This link joins the shoulder and elbow of a hanging robot arm, 60 a year, and bolts to two gear reducers whose output faces look the same way, the elbow's 790 mm along and 28 mm further on in the direction they look. The shoulder output has a 90 mm spigot and twelve M10 threads on a 126 mm circle, the elbow output a 56 mm spigot and nine M10 on 84 mm; motor cables of 15 and 9 mm enter on the shoulder axis from the side away from the reducers and leave likewise on the elbow axis. A 4 mm earth lead enters with them and ends on an M6 screw inside the link, 30 mm from the shoulder axis. The shoulder drives with up to 3,060 N·m, a 28 mm stop pin on the reducer side, 132 mm from the shoulder axis and 10 degrees off the line to the elbow, takes 42 kN in a crash, and a hose guide with two M6 screws 82 mm apart stands on the outer side 580 mm along.

The link must be light, stiff and hollow for the cables. A sand casting in A356 round one long core gives all three, and 60 a year suit a simple pattern.

The body is a rounded box with 14 mm walls that tapers from 192 mm high near the shoulder to 132 mm near the elbow, as the moment falls. If the whole crash moment of 42 kN × 0.132 m = 5.5 kN·m reached its slimmest section, 132 x 58 mm, the stress would be about 52 MPa, its rounded corners counted.

Each end is a round hub whose floor against the reducer is 17 mm thick under the screws. The M10 screws go in from the open outer side, through mouths of 160 and 112 mm, which also hold the core in the mould. Caps close the mouths on six M5 threads each. The stop pin gets its own boss with a seat 40 mm deep. Reducer faces, cap faces and the hose guide's pad are milled from 3 mm of stock.

CAD program (FreeCAD, mm):

```python
"""Upper arm. y is the shoulder axis, and x points to the elbow. The reducers' output faces look toward -y: the shoulder's lies at y = -112, the elbow's at y = -140."""

import math

import FreeCAD as App
import Part
from FreeCAD import Vector

UPPER_ARM = 790
PY = Vector(0, 1, 0)
NY = Vector(0, -1, 0)
PZ = Vector(0, 0, 1)
NZ = Vector(0, 0, -1)
PITCH = {5: 0.8, 6: 1}
TAP_DRILL = {5: 4.2, 6: 5}
CLEAR = {10: 11}
DRILL_POINT, JIG_POINT = 140, 118
STOCK = 3  # on cast faces that are machined
DRAFT = math.tan(math.radians(1.2))


def polar(radius, angle, u=0, v=0):
    return u + radius * math.cos(math.radians(angle)), v + radius * math.sin(math.radians(angle))


def circle_of(d, count, first=0, u=0, v=0):
    return [polar(d / 2, first + k * 360 / count, u, v) for k in range(count)]


def on_y(y, spots):
    return [Vector(u, y, v) for u, v in spots]


def rect(u0, u1, v0, v1, r=0):
    return [(u0, v0, r), (u1, v0, r), (u1, v1, r), (u0, v1, r)]


def rounded(corners):
    """The wire in the xz plane through corners that are rounded by their third number."""
    points = [Vector(c[0], 0, c[1]) for c in corners]
    arcs = []
    for k, point in enumerate(points):
        radius = corners[k][2] if len(corners[k]) > 2 else 0
        if not radius:
            arcs.append((point, None, point))
            continue
        a = (point - points[k - 1]).normalize()
        b = (points[(k + 1) % len(points)] - point).normalize()
        half = a.getAngle(b) / 2
        back = radius * math.tan(half)
        middle = point + (b - a).normalize() * (radius / math.cos(half) - radius)
        arcs.append((point - a * back, middle, point + b * back))
    edges = []
    for k, (start, middle, end) in enumerate(arcs):
        if middle is not None:
            edges.append(Part.Arc(start, middle, end).toShape())
        following = arcs[(k + 1) % len(arcs)][0]
        if (following - end).Length > 1e-5:
            edges.append(Part.LineSegment(end, following).toShape())
    return Part.Wire(edges)


def spin(section, origin, axis):
    """Revolves a section (r, z); its third numbers are radii."""
    solid = Part.Face(rounded(section)).revolve(Vector(0, 0, 0), PZ, 360)
    solid.Placement = App.Placement(origin, App.Rotation(PZ, axis))
    return solid


def point_of(d, angle=DRILL_POINT):
    return d / 2 / math.tan(math.radians(angle / 2))


def tap(m, depth):
    r, deep = TAP_DRILL[m] / 2, depth + 3 * PITCH[m]
    return [(0, 1), (m / 2, 1), (m / 2, -depth), (r, -depth), (r, -deep), (0, -deep - point_of(2 * r))]


def drill(d, depth, point=DRILL_POINT):
    return [(0, 1), (d / 2, 1), (d / 2, -depth), (0, -depth - point_of(d, point))]


def bore(d, depth, lead=0, over=0):
    r = d / 2
    mouth = [(r + lead, 0), (r, -lead)] if lead else [(r, over)]
    return [(0, over), *mouth, (r, -depth), (0, -depth)]


def holes(section, spots, out):
    return [spin(section, spot, out) for spot in spots]


def spline(points, first, last):
    """The cubic spline through points at the parameters 0, 1, 2 and so on, with the derivatives at its ends."""
    n = len(points) - 1
    slopes = [first] + [Vector(0, 0, 0)] * (n - 1) + [last]
    for sweep in range(30):
        for i in range(1, n):
            slopes[i] = ((points[i + 1] - points[i - 1]) * 3 - slopes[i - 1] - slopes[i + 1]) * 0.25
    poles = [points[0], points[0] + first * (1 / 3)]
    for i in range(1, n):
        poles.append((points[i] + slopes[i] * (1 / 3)) * 2 - points[i + 1] + slopes[i + 1] * (1 / 3))
    poles += [points[n] - last * (1 / 3), points[n]]
    curve = Part.BSplineCurve()
    curve.buildFromPolesMultsKnots(poles, [4] + [1] * (n - 1) + [4], [float(i) for i in range(n + 1)], False, 3)
    return curve.toShape()


def cast_section(s, a0, a1, widest, p0, p1, n0, n1):
    """A full oval across x at s: a0 to a1 in y, p0 to p1 in z, with the parting at z = 0 and draft from it. n: 2 an ellipse, 7 nearly square."""
    edges = []
    for high in (p1, p0):
        fine = []
        for k in range(401):
            c, rise = math.cos(k * math.pi / 400), math.sin(k * math.pi / 400) if 0 < k < 400 else 0
            half, n = (a1 - widest, n1) if c > 0 else (a0 - widest, n0)
            rise = rise ** (2 / n)
            fine.append(Vector(s, widest + (half - math.copysign(1.5 * DRAFT * high, half) * rise) * abs(c) ** (2 / n), high * rise))
        run = [0]
        for a, b in zip(fine, fine[1:]):
            run.append(run[-1] + (b - a).Length)
        points, i = [fine[0]], 0
        for k in range(1, 16):
            d = run[-1] * k / 16
            while run[i + 1] <= d:
                i += 1
            points.append(fine[i] + (fine[i + 1] - fine[i]) * ((d - run[i]) / (run[i + 1] - run[i])))
        points.append(fine[-1])
        ways = [Vector(0, -1.5 * DRAFT * abs(high), way * high).normalize() * (run[-1] / 16) for way in (1, -1)]
        edges.append(spline(points, *ways))
    return Part.Wire(edges)


def flowing(rows, plane, wall=0, span=None, count=24):
    """A smooth solid through rows of cast_section, or the room a wall inside it."""
    rates = [[(v - u) / (b[0] - a[0]) for u, v in zip(a, b)] for a, b in zip(rows, rows[1:])]
    slopes = [rates[0], *([2 * p * q / (p + q) if p * q > 0 else 0 for p, q in zip(a, b)] for a, b in zip(rates, rates[1:])), rates[-1]]
    first, last = span or (rows[0][0], rows[-1][0])
    sections = []
    for i in range(count):
        s = first + (last - first) * i / (count - 1)
        k = min(sum(r[0] <= s for r in rows), len(rows) - 1) - 1
        h = rows[k + 1][0] - rows[k][0]
        t = (s - rows[k][0]) / h
        row = [(1 + 2 * t) * (1 - t) ** 2 * a + t * (1 - t) ** 2 * h * p + t * t * (3 - 2 * t) * b + t * t * (t - 1) * h * q
               for a, b, p, q in zip(rows[k], rows[k + 1], slopes[k], slopes[k + 1])]
        section = cast_section(*(v + wall * way for v, way in zip(row, (0, 1, -1, 0, 1, -1, 0, 0))))
        section.Placement = plane
        sections.append(section)
    return Part.makeLoft(sections, True, False, False, 8)


WASHERS = {10: (10.5, 20)}
REDUCER_OUTPUT = 32
J2_FACE = -80
BUFFER_R = 132
BUFFER_ANGLE = 10
GUIDE_SCREWS = 82
STOP_CORE = 28
STOP_SHANK = 40
GUIDE_END = GUIDE_SCREWS / 2 + 8
ARM_PARTING, ARM_OUTER = -168, -205
J3_FACE = -108
ARM_WALL = 14
ARM_ROWS = [(30, -96, 96, 0, -30, 52, 4.5, 4.5), (140, -90, 90, 0, -31, 44, 4.5, 4.5), (300, -77, 77, 0, -32, 36, 4.5, 4.5), (520, -67, 67, 0, -32, 31, 4.5, 4.5),
            (680, -66, 66, 0, -31, 27, 4.5, 4.5), (770, -70, 70, 0, -30, 26, 4.5, 4.5)]
ARM_PLANE = App.Placement(Vector(0, ARM_PARTING, 0), App.Rotation(Vector(1, 0, 0), -90))
SHOULDER_FACE = J2_FACE - REDUCER_OUTPUT
ELBOW_FACE = J3_FACE - REDUCER_OUTPUT
# x, d, faced, face, mouth, cap screw circle, then the reducer's output circle, screw count and pilot
SHOULDER_HUB = (0, 214, 330, SHOULDER_FACE, 160, 186, 126, 12, 90)
ELBOW_HUB = (UPPER_ARM, 164, 170, ELBOW_FACE, 112, 136, 84, 9, 56)
HUB_FLOOR = 18
ARM_GUIDE = 580
BUFFER_AT, STOP_BOSS = polar(BUFFER_R, BUFFER_ANGLE), 56
CORE_HOLE, CORE_HOLE_D, CORE_HOLE_FACE = (190, 12), 26, -126
EQUIPMENT_HOLE, EQUIPMENT_BOSS = Vector(150, -120, -28), 20
ARM_EARTH = Vector(-30, SHOULDER_FACE - HUB_FLOOR + 1, 0)


def boss(d, top, root, r=3):
    """A drafted boss about y."""
    return [(0, top), (d / 2, top, r), (d / 2 + 2 * DRAFT * abs(root - top), root), (0, root)]


def arm_outside():
    arm = flowing(ARM_ROWS, ARM_PLANE)
    for hub in (SHOULDER_HUB, ELBOW_HUB):
        x, r, inner, outer = hub[0], hub[1] / 2, hub[3] + STOCK, ARM_OUTER - STOCK
        section = [(0, inner), (r - 2, inner, 5), (r, ARM_PARTING), (r - 1.5, outer, 7), (0, outer)]
        arm = arm.fuse(spin(section, Vector(x, 0, 0), PY))
        if hub is SHOULDER_HUB:
            # the corner where the hub meets the arm
            corner = [e for e in arm.Edges if e.BoundBox.XMax < 200 and e.BoundBox.YLength > 1 and e.BoundBox.ZLength > 1]
            arm = arm.makeFillet(10, corner)
    arm = arm.fuse(spin(boss(STOP_BOSS, SHOULDER_FACE + STOCK, -140), on_y(0, [BUFFER_AT])[0], PY))
    arm = arm.fuse(spin(boss(EQUIPMENT_BOSS, 0, -10, 2), EQUIPMENT_HOLE, PY))
    u, v = 18, GUIDE_END + 1
    pad = rounded(rect(ARM_GUIDE - u, ARM_GUIDE + u, -v, v, 10))
    root = rounded(rect(ARM_GUIDE - u - 3, ARM_GUIDE + u + 3, -v - 3, v + 3, 13))
    pad.translate(Vector(0, ARM_OUTER - STOCK, 0))
    root.translate(Vector(0, -190, 0))
    arm = arm.fuse(Part.makeLoft([pad, root], True, True))
    # the corner where the pad meets the arm
    corner = [e for e in arm.Edges
              if e.BoundBox.XMin > ARM_GUIDE - 30 and e.BoundBox.XMax < ARM_GUIDE + 30 and e.CenterOfMass.y > -201.5]
    return arm.makeFillet(4, corner)


def arm_room():
    room = flowing(ARM_ROWS, ARM_PLANE, ARM_WALL, (50, 755))
    for x, d, faced, face, mouth, *_ in (SHOULDER_HUB, ELBOW_HUB):
        r, floor, lip = d / 2 - 13, face - HUB_FLOOR - 1, ARM_OUTER + 15
        section = [(0, floor), (r, floor, 6), (r, lip, 6), (mouth / 2, lip), (mouth / 2, ARM_OUTER - 10), (0, ARM_OUTER - 10)]
        room = room.fuse(spin(section, Vector(x, 0, 0), PY))
    return room.cut(spin(boss(STOP_BOSS - 6, SHOULDER_FACE - STOP_SHANK - 5, -130), on_y(0, [BUFFER_AT])[0], PY))


cuts = []
for x, d, faced, face, mouth, screws, out_circle, out_count, pilot in (SHOULDER_HUB, ELBOW_HUB):
    output = circle_of(out_circle, out_count, 0, x)
    cuts += [
        # cap face
        [Part.makeCylinder((d + 110) / 2, STOCK + 1, Vector(x, ARM_OUTER, 0), NY)],
        # cap screws
        holes(tap(5, 10), on_y(ARM_OUTER, circle_of(screws, 6, 30, x)), NY),
        # reducer screw seats
        holes(bore(WASHERS[10][1] + 2, 1, over=2), on_y(face - HUB_FLOOR, output), NY),
        # reducer face
        [Part.makeCylinder(faced / 2, STOCK + 1, Vector(x, face, 0), PY)],
        # reducer pilot
        holes(bore(pilot, 5, lead=1), [Vector(x, face, 0)], PY),
        # reducer screw holes
        holes(drill(CLEAR[10], HUB_FLOOR + 1), on_y(face, output), PY),
    ]

earth_seat = Part.Face(rounded(rect(ARM_EARTH.x - 9, ARM_EARTH.x + 9, -9, 26, 8)))
earth_seat.translate(Vector(0, ARM_EARTH.y, 0))
cuts += [
    # guide pad
    [Part.makeBox(150, STOCK + 1, 180, Vector(ARM_GUIDE - 90, ARM_OUTER - STOCK - 1, -90))],
    # guide screws
    holes(tap(6, 18), on_y(ARM_OUTER, [(ARM_GUIDE, -GUIDE_SCREWS / 2), (ARM_GUIDE, GUIDE_SCREWS / 2)]), NY),
    # earth seat
    [earth_seat.extrude(Vector(0, -4, 0))],
    # earth screw
    holes(tap(6, HUB_FLOOR - 3), [ARM_EARTH], NY),
    # core hole
    holes(bore(CORE_HOLE_D, 16, over=2), on_y(CORE_HOLE_FACE, [CORE_HOLE]), PY),
    # equipment hole
    holes(tap(6, 8), [EQUIPMENT_HOLE], PY),
    # stop pin seat
    holes(bore(STOP_CORE, STOP_SHANK, lead=0.5), on_y(SHOULDER_FACE, [BUFFER_AT]), PY),
]

# fixture holes
for x, face in ((0, SHOULDER_FACE), (UPPER_ARM, ELBOW_FACE)):
    cuts.append(holes(drill(8, HUB_FLOOR + 2), on_y(face, [(x, -16), (x, 16)]), PY))

# Zero holes. Each axis has one in both its links. The two pins of the mastering gauge enter them together only at its zero
zero_hole = drill(4, 5, JIG_POINT)
# It lies between two screws of the reducer.
cuts.append(holes(zero_hole, on_y(-130, [polar(105.5, 101.25)]), on_y(0, [polar(1, 101.25)])[0]))
cuts.append(holes(zero_hole, [Vector(UPPER_ARM, -150, -81)], NZ))

arm = arm_outside().cut(arm_room())
for tools in cuts:
    arm = arm.cut(tools)

result = arm.removeSplitter()
Part.show(result)
```
